Where a live copper tab crosses an earthed aluminium flange on its way to a plug-in outlet, an insulator has to carry it. Each section needs three, 9,000 a year, and one shape must serve all three.

Measure x from the housing's middle, y from the tab's middle, z from the cover's outer face. The flange's top is at z −2.5, from x 13.25 to 40.75, with a notch 48.5 long and 6 deep. The cover, 2.5 thick, lies on it, with a window 56 long that ends at x 51 with 5 mm corners. The taped tab is 42 wide. It comes from the stack with its underside at z −3 and turns up at x 19 or x 38. It will be bedded in 1 mm of sealant. The outlet's body sits above the cover. A plug pushes or pulls each tab with 100 N, and the copper reaches 100 °C.

BMC stays stiff at 100 °C and insulates well, and compression moulding suits a thick, simple block.

The lower part fills the notch with 0.25 mm of play. Above it a rim, 55 mm long, rests on the flange 3.25 mm beyond each end of the notch and takes the plug's push. For the pull, the lower part runs on to x 55, 4 mm under the cover's edge, which holds the outer end down. The rim's top stays 0.25 below the cover's face, clear of the outlet.

A trough for the tab is open toward the stack. Its floor is at z −4 and it is 44 wide, which leaves 1 mm for sealant under the tape and at each edge. It runs to x 47, so tabs that turn up at 19 and at 38 both fit. The floor is 4.25 mm thick. Tapers of 1 to 3° release the part from the mould.

The part in OpenSCAD (millimetres):

```openscad
// Outlet barrier. Insulator that fills a channel's notch and bears a jaw's push and pull. Its rim lies on the flange in the cover's window, its tongue under the cover.

$fn = 96;

HEIGHT = 115;
WEB_T = 2.5;
LIP_OUT = 24.5;
BAR_T = 4;
EARTH_T = 2;
BAR_H = 58;
WRAP_T = 0.5;
BINDING_T = 0.75;
JOINT_T = 1;
PAD_SET = 0.75;
STEP_GAP = 0.5;  // a tab's taped step passes clear of the neighbouring bar's tape, and of the base above it
BEDDING_T = 1;
PORT_X = 51;
PORT_L = 56;
PORT_R = 5;
NOTCH_L = 48.5;  // a channel's flange is cut away where a live tab steps across it
NOTCH_DEPTH = 6;
BARRIER_PLAY = 0.25;
BARRIER_WALL = 2;
BARRIER_TONGUE = 4;
BARRIER_R = 1;
DRAFT = 1;
SHUT_OFF = 3;
MID_Z = HEIGHT / 2;
TOP_Z = HEIGHT - LIP_OUT;  // the top cover's outer face
WRAPPED_T = BAR_T + 2 * WRAP_T;
LEAF_T = JOINT_T - WRAP_T;
STACK_PITCH = WRAPPED_T + LEAF_T;
STACK_W = 3 * STACK_PITCH + WRAPPED_T;
SIDE_X = (STACK_W + EARTH_T) / 2 + BINDING_T + PAD_SET;
BAR_TOP = MID_Z + BAR_H / 2 - TOP_Z;  // the tabs' heights count from the top cover's outer face
STEP_Z = BAR_TOP + WRAP_T + STEP_GAP + JOINT_T;
BED_Z = STEP_Z - JOINT_T - BEDDING_T;
BARRIER_BACK = SIDE_X + 2 * BARRIER_PLAY;

// The room in a barrier for the taped step of a tab and its bedding, open toward the stack.
module barrier_trough() {
    drafted([2 * (PORT_X - BARRIER_TONGUE), NOTCH_L - 2 * (BARRIER_PLAY + BARRIER_WALL), BARRIER_WALL],
            BED_Z, 0, -SHUT_OFF);
}

// A rounded prism, [across, along, radius] at height start, that narrows by the angle toward height end.
module drafted(size, start, end, angle) {
    h = abs(end - start);
    r = size[2];
    translate([0, 0, start])
        mirror([0, 0, end < start ? 1 : 0])
            hull()
                for (x = [-1, 1], y = [-1, 1])
                    translate([x * (size[0] / 2 - r), y * (size[1] / 2 - r), 0])
                        cylinder(h = h, r1 = r, r2 = r - h * tan(angle));
}

// The part that fills the notch, with the tongue under the cover.
module plug() {
    across = PORT_X + BARRIER_TONGUE - BARRIER_BACK;
    translate([BARRIER_BACK + across / 2, 0, 0])
        drafted([across, NOTCH_L - 2 * BARRIER_PLAY, BARRIER_R],
                -WEB_T, -WEB_T + BARRIER_PLAY - NOTCH_DEPTH, DRAFT);
}

// The rim on the flange, square at the back and rounded at the front.
module rim() {
    h = WEB_T - BARRIER_PLAY;
    top_r = PORT_R - h * tan(SHUT_OFF);
    y = PORT_L / 2 - 2 * BARRIER_PLAY - PORT_R;
    translate([0, 0, -WEB_T])
        hull()
            for (side = [-1, 1]) {
                translate([BARRIER_BACK + PORT_R, side * y, 0])
                    linear_extrude(height = h, scale = top_r / PORT_R)
                        square(2 * PORT_R, center = true);
                translate([PORT_X - BARRIER_PLAY - PORT_R, side * y, 0])
                    cylinder(h = h, r1 = PORT_R, r2 = top_r);
            }
}

difference() {
    union() {
        plug();
        rim();
    }
    barrier_trough();
}
```
